- Keeps a pinion from creeping off a motor shaft.
- Pinion's end face: bore Ø35 with a keyway that reaches 20.8 mm from the axis; tooth roots at Ø64.5.
- The shaft ends 1 mm inside that face and has an M8 thread in its middle. The screw's head is Ø13 and 8 high, and is secured with thread lock.
- Straight teeth, so there is no steady end thrust, only vibration and reversals at up to 3000 rpm.
- Free room beyond the pinion's end: 17 mm, for washer and screw head together.
- Runs in grease.
- 200 a year.

This is a flat disc with one hole, so it is cut by laser from 4 mm mild steel, tumbled and zinc plated.

At 46 mm across it covers the keyway by 2 mm and rests on a ring 5.5 mm wide round the bore, well inside the tooth roots. The 9 mm hole suits the M8 screw.

The washer bridges the 1 mm gap over the shaft's end, so it presses on the pinion alone. As the teeth give no end thrust, the screw needs only a light pull, and the thread lock keeps it there. Tightened hard, a 4 mm disc would dish. Washer and head take 12 of the 17 mm.

CAD program (CadQuery, mm):

```python
"""Large end washer."""

import cadquery as cq

CLEAR = {3: 3.4, 4: 4.5, 5: 5.5, 6: 6.6, 8: 9, 10: 11, 12: 13.5, 16: 17.5}

result = cq.Workplane("XY").circle(46 / 2).circle(CLEAR[8] / 2).extrude(4)
```
